If a robot's elbow runs away, a steel post on the outer arm strikes the inner arm's side. This part cushions the blow.

- Post: core Ø12, 17 long, hanging from a Ø16 shoulder; its lower end has a 0.5 chamfer
- A groove in the core, 3 wide with floor Ø10.6, starts 2.5 below the shoulder
- With the elbow at 140°, the arm's side is 9.1 mm from the post's axis and must not be touched. Contact must come within 2° more; the gap closes by about 1 mm per degree.
- Energy of the blow: about 2 J
- It must stay on by itself, and be replaceable by hand
- Dry indoor air, 200 a year

Contact between 140 and 142° allows a radius between about 7.1 and 9.1 mm. I take 8.5, so Ø17. That leaves 0.6 mm at the end of normal travel, a little less once the sleeve is stretched over the core, and puts 2.5 mm of cushion round the steel core.

The material is polyurethane, TPU, which is tough and can be stretched over the post. For 200 pieces I turn them from rod, because a mould would not pay.

The bore is 11.6, so it grips the 12 mm core. A rib inside, 3 wide at its root and Ø10.6 at its crest, snaps into the groove and holds the sleeve without glue. To get there it stretches from 10.6 to 12, or 13 %. Its sloping sides help it over the post's end and off again.

A length of 17.5 covers the core and stands 0.5 past its tip, so no steel edge is exposed there. The lower outer edge has a 1 mm chamfer.

The part in build123d (millimetres):

```python
"""Short post sleeve. z = 0 is its lower end; its upper end, at z = 17.5, meets the post's shoulder."""

import math
from types import SimpleNamespace as Sizes
from build123d import *

LEAD_IN = 0.5
ROUND = "round"  # marks a corner of a turned profile that has a radius in place of a chamfer
SHORT_POST = Sizes(at=71, stem=16, stem_h=7.5, core=12, sleeve=17, sleeve_h=17.5)
SLEEVE_GRIP = 0.4
POST_GROOVE = Sizes(under=2.5, w=3, deep=0.7)  # a ring in the sleeve's bore snaps into it


def corners_at(sketch, points):
    return [v for v in sketch.vertices() if any(math.dist((v.X, v.Y), p) < 0.01 for p in points)]


def outline(profile):
    """The corners (radius, z) of a turned profile given as (diameter, z), (diameter, z, chamfer) or (diameter, z, radius, ROUND)."""
    corners, points = [Vector(p[0] / 2, p[1]) for p in profile], []
    for k, corner in enumerate(corners):
        if len(profile[k]) == 2:
            points.append(corner)
        else:
            points += [corner + (other - corner).normalized() * profile[k][2] for other in (corners[k - 1], corners[(k + 1) % len(corners)])]
    return [(p.X, p.Y) for p in points]


def half_section(profile):
    with BuildSketch(Plane.XZ) as section:
        Polygon(*outline([p[:2] if ROUND in p else p for p in profile]), align=None)
        for d, z, radius, _ in (p for p in profile if ROUND in p):
            fillet(corners_at(section, [(d / 2, z)]), radius)
    return section.sketch


def post_sleeve_profile(p):
    bore, ring, high = p.core - SLEEVE_GRIP, p.core - 2 * POST_GROOVE.deep, p.sleeve_h - POST_GROOVE.under
    low = high - POST_GROOVE.w
    return [(bore, 0), (p.sleeve, 0, 1), (p.sleeve, p.sleeve_h), (bore, p.sleeve_h), (bore, high), (ring, high - LEAD_IN), (ring, low + LEAD_IN), (bore, low)]


profile = post_sleeve_profile(SHORT_POST)

with BuildPart() as piece:
    revolve(half_section(profile), Axis.Z)

result = piece.part
```
